Three water probes hang from a plastic holder under a buoy. Each of the holder's two long sides needs a guard against boats and branches; one design should serve both.

Datum: the large probe's axis, at the holder's top. The holder is 100 mm wide and 25.4 mm thick. In each side, 12.7 mm down, are M5 threads 40 mm ahead of the datum and 27 mm behind it. Also 12.7 mm down, 65 mm ahead, sits a probe's set screw with a 3 mm hexagon socket. It must be reachable with the guard on.

The large probe is 64 mm thick and reads optically downward; with its wiper it reaches 129 mm below the datum. Two slimmer ones, 65 mm ahead, reach 110 mm. Water must flow freely, and stray reflections disturb the reading. Nothing may hang lower than 162 mm.

Allow for a 100 N knock from outside. 400 a year.

A guard in the water gets scratched, so the metal under the paint must not rust: 316 sheet, 1.9 mm thick, cut by laser, bent twice and coated matt black against reflections.

It is a plate 124 mm wide with two 20 mm flanges turned inward. It ends 150 mm below the holder's top, 21 mm lower than the wiper, and is open below so that the optics look into free water. Four slots of 90 × 16 mm let water through.

The flanges start just under the holder, so the plate bends there without their help. With 100 N at the lower edge, 125 mm below the holder's corner, the stress is 12,500 / 69 = 180 MPa. Annealed 316 yields at about 205 MPa, so the margin is thin.

The holes are mirrored about the plate's middle: four of 5.5 mm, two of them used on each side, and two of 4 mm for the set screw's key. The same piece, turned round, fits the other side.

CAD program (build123d, mm):

```python
"""Probe guard. One half of the matt black guard, open below so that the optics look into free water; its holes are alike on both sides of its middle.

The origin is at the height of the holder's top, 23 mm ahead of the large probe's axis; y points ahead and z up.
PROBE_Y, GUARD_YS and GUARD_SCREWS count from a point 145 mm ahead of that axis.
"""

from build123d import *

HIGH = (Align.CENTER, Align.CENTER, Align.MAX)
CLEAR = {2.5: 2.9, 3: 3.4, 4: 4.5, 5: 5.5, 6: 6.6, 8: 9}
THIN = 1.9
SKIN = 2.28
PLATE = 3.04
THICK = 4.76
BEND_R = {THIN: 2, SKIN: 2.5, PLATE: 4, THICK: 6}
HOLDER_W = 100
HOLDER_T = 25.4
PROBE_Y = -80
GUARD_YS = (-60, -184)
GUARD_L = 150
GUARD_FLANGE = 20
GUARD_SCREWS = (-105, -172)


def strip(plane, t, *points):
    """Section of bent sheet: one face follows the points, and the metal lies to their right."""
    line = [Vector(*p) for p in points]
    ways = [(b - a).normalized() for a, b in zip(line, line[1:])]
    rights = [Vector(w.Y, -w.X) for w in ways]
    other = [p + (a + b) * (t / (1 + a.dot(b))) for p, a, b in zip(line, [rights[0], *rights], [*rights, rights[-1]])]
    with BuildSketch(plane) as sketch:
        with BuildLine():
            Polyline(*line, *other[::-1], close=True)
        make_face()
        for k in range(1, len(line) - 1):
            inner, outer = (line[k], other[k]) if ways[k - 1].cross(ways[k]).Z > 0 else (other[k], line[k])
            fillet(sketch.vertices().sort_by_distance(inner)[0], BEND_R[t])
            fillet(sketch.vertices().sort_by_distance(outer)[0], BEND_R[t] + t)
    return sketch.sketch


GUARD_MID, GUARD_W = sum(GUARD_YS) / 2, GUARD_YS[0] - GUARD_YS[1]

x, half, root = HOLDER_W / 2 + THIN, GUARD_W / 2, HOLDER_T + 2
with BuildPart() as part:
    extrude(strip(Plane.XY.offset(-GUARD_L), THIN, (x - GUARD_FLANGE, half), (x, half), (x, -half), (x - GUARD_FLANGE, -half)), amount=GUARD_L - root, dir=(0, 0, 1))
    with Locations((x - THIN / 2, 0, 0)):
        Box(THIN, GUARD_W - 2 * (BEND_R[THIN] + THIN + 1), root, align=HIGH)
    with BuildSketch(Plane.YZ):
        with Locations((0, -(GUARD_L + root) / 2)):
            with GridLocations(28, 0, 4, 1):
                SlotOverall(90, 16, rotation=90)
        with Locations(*[(s * (y - GUARD_MID), -HOLDER_T / 2) for s in (-1, 1) for y in GUARD_SCREWS]):
            Circle(CLEAR[5] / 2)
        with Locations(*[(s * (PROBE_Y - GUARD_MID), -HOLDER_T / 2) for s in (-1, 1)]):
            Circle(2)
    extrude(amount=x, mode=Mode.SUBTRACT)

result = part.part
```
